- Pressure barrel of an air cylinder, nominal bore 127 mm, up to 17.2 bar.
- Two covers close it, their faces 442.7 mm apart. From each face a pilot 126.92 mm across reaches 4.5 mm in, with an O-ring of 1.78 mm cord in a 124.2 mm groove.
- A piston with rubber cups and a 126.9 mm wear band runs inside at up to 500 mm/s, six double strokes a minute.
- Switches outside must sense a magnet in the piston.
- Four tie rods press the covers on with 79 kN in total. Their 12.7 mm threads run alongside on a 104.1 mm square and must not touch.
- The barrel should weigh no more than 2 kg.
- 300 a year.

The magnet rules out ordinary steel, and 2 kg rules out brass, which would come to 4.9 kg at this size. Drawn 6063-T6 tube weighs 1.54 kg.

The outside is 133.35 mm, which leaves 0.6 mm to the tie rod threads. With a 127.05 mm bore the wall is 3.15 mm. Hoop stress is 1.72 × 127.05/(2 × 3.15) = 35 MPa. The clamp matters more: 79 kN on the chamfered end faces, 978 mm², is about 80 MPa, still well below yield. It shortens the tube by about 0.4 mm.

Both ends are faced in the lathe, since they set the length and seat the covers. A 30° lead, 0.8 mm long, guides the O-rings and the piston's front cup, which enters heel first, in without cutting them. The rear cup enters lips first, and for that the lead is too short: a ring compressor must lead its lips into the tube. The bore is honed and hard anodised, because rubber and PTFE run on it all day.

CAD program (CadQuery, mm):

```python
"""Tube."""

from math import radians, tan
import cadquery as cq

inch = 25.4
small_break = 0.3
bore = 5 * inch
over_covers = 20.5 * inch
head_t = 42
cap_t = 36
tube_od = 5.25 * inch
honed_bore = bore + 0.05  # H9 once it is hard anodised
tube_length = over_covers - head_t - cap_t
tube_lead, tube_lead_angle = 0.8, 30


def half_section(*corners):
    """Half of a round piece's section, from (diameter, z) corners."""
    return cq.Workplane("XZ").polyline([(d / 2, z) for d, z in corners]).close()


def flare(length, angle):
    """What a cone of that half angle gains in diameter over its length."""
    return 2 * length * tan(radians(angle))


mouth = honed_bore + flare(tube_lead, tube_lead_angle)
tube = (
    half_section((mouth, 0), (tube_od, 0), (tube_od, tube_length), (mouth, tube_length),
                 (honed_bore, tube_length - tube_lead), (honed_bore, tube_lead))
    .revolve(360, (0, 0, 0), (0, 1, 0))
    .edges(cq.selectors.RadiusNthSelector(-1))
    .chamfer(small_break)
)

result = tube
```
